Air that slips over or under a heater core is not heated, so the gap between the core and its plastic case has to be filled. The gap is 3.5 mm, above and below alike, and the core's flat metal edge is 26 mm wide. Counting from the header face at the core's blind end, the filling must run from 6 mm outward to 210 mm inward, where another seal begins. The core slides in lengthways by hand: the whole push must stay under 150 N, and other seals need up to 40 N of it. The filling also stops rattles. The metal beside it can reach 110 C. Two go on each core, 60,000 a year.

A soft filling can seal, take up play and still let the core slide. The strip is open-cell polyurethane foam, 5 mm thick, which the 3.5 mm gap squeezes by 30%.

Foam rated at 8 kPa at that squeeze presses with 0.008 x 26 x 216 = 45 N. Two strips press with 90 N, so even with friction of 0.8 they drag only 72 N and leave room for the other seals.

The outline is a plain 26 x 216 mm rectangle, cut with a steel-rule die from adhesive-backed sheet. The acrylic adhesive holds it against the sliding, and both foam and adhesive are chosen for 120 C.

CAD program (CadQuery, mm):

```python
"""Foam strip, drawn free and centred on the origin; the header face at the core's blind end lies at Y = 102."""

import cadquery as cq

SPAN, CORE_D = 211, 26  # between the headers; along the air's way
HEADER_H = 6
FOAM_T = 5
BAND_OVER = 1  # how far the other seal reaches inward past the far header's face
STRIP_L = HEADER_H + SPAN - BAND_OVER

# Of even thickness up to the other seal
result = cq.Workplane("XY").rect(CORE_D, STRIP_L).extrude(FOAM_T)
```
